I need a cross-piece that carries a cover panel on a channel-shaped beam, in water. Take the panel's underside as datum. The beam's two walls are 3 mm thick and 78 mm apart inside, and their top edges lie 12 mm below the datum. M5 screws come in through them 19 mm down. Along the beam there is room for 16 mm. The panel is held by M5 screws 61 mm either side of the centre, and each of those points presses down with 1,530 N when the tool is spread. On one face, 13 mm down and 8 mm either side of centre, stand two M6 posts with 10 mm of thread; each holds a return spring that pulls up to 89 N. The tool takes twelve, so plan for 72 a year.

The panel's screws lie outside the walls, so the piece is a T: a wing 136 mm wide and 12 mm deep that rests on the walls' edges, and a 78 mm body, 26 mm deep, that fits between them. The load goes straight into the edges, and the side screws only hold it there.

It is cut from 12 mm plate. At the wall the wing bends with 1,530 x 20.5 = 31 N·m, and its 12 x 12 mm section sees 109 MPa. 6061-T6 yields at about 240 MPa, so aluminium is enough; hard anodising protects it in water. Each wall edge bears 1,530 / 36 = 42 MPa.

The plate's thickness also gives the M6 posts their full 10 mm of thread. The panel's M5 threads go through the wing, and the side threads are 11 mm deep. All are drilled in a jig. Small chamfers at the foot help it into the beam.

CAD program (FreeCAD, mm):

```python
"""Saddle. y = 0 is the panel's underside and y points up; z runs along the beam, toward the posts' free ends."""

import FreeCAD as App
import Part
from FreeCAD import Vector

SHEET = 2
APOTHEM = 165
STUD_Y = 61
CARRIER_W = 84
CARRIER_T = 3
SADDLE_T = 12
SADDLE_W = 136
SADDLE_WING = 12
SADDLE_H = 26
SADDLE_THREAD = 11
SADDLE_SCREW_Z, SADDLE_BODY_W = -(SADDLE_WING + SADDLE_H) / 2, CARRIER_W - 2 * CARRIER_T
POST_R = 150
POST_Y = 8
POST_D = 6
POSTS = [(side * POST_Y, POST_R - APOTHEM + SHEET) for side in (1, -1)]


def saddle_sketch():
    wing, body, chamfer = SADDLE_W / 2, SADDLE_BODY_W / 2, 1
    half = [
        (wing, 0),
        (wing, -SADDLE_WING),
        (body, -SADDLE_WING),
        (body, -SADDLE_H + chamfer),
        (body - chamfer, -SADDLE_H),
    ]
    outline = half + [(-x, y) for x, y in reversed(half)]
    points = [Vector(x, y, -SADDLE_T / 2) for x, y in outline]
    return Part.Face(Part.makePolygon(points + points[:1]))


SADDLE_STUDS = [Vector(x * STUD_Y, 0, 0) for x in (1, -1)]
SADDLE_SIDES = [(Vector(x * SADDLE_BODY_W / 2, SADDLE_SCREW_Z, 0), Vector(-x, 0, 0)) for x in (1, -1)]
SADDLE_POSTS = [Vector(*spot, -SADDLE_T / 2) for spot in POSTS]

saddle = saddle_sketch().extrude(Vector(0, 0, SADDLE_T))
holes = [Part.makeCylinder(5 / 2, SADDLE_WING, spot, Vector(0, -1, 0)) for spot in SADDLE_STUDS]
holes += [Part.makeCylinder(5 / 2, SADDLE_THREAD, spot, inward) for spot, inward in SADDLE_SIDES]
holes += [Part.makeCylinder(POST_D / 2, SADDLE_T, spot) for spot in SADDLE_POSTS]

result = saddle.cut(holes)
Part.show(result)
```
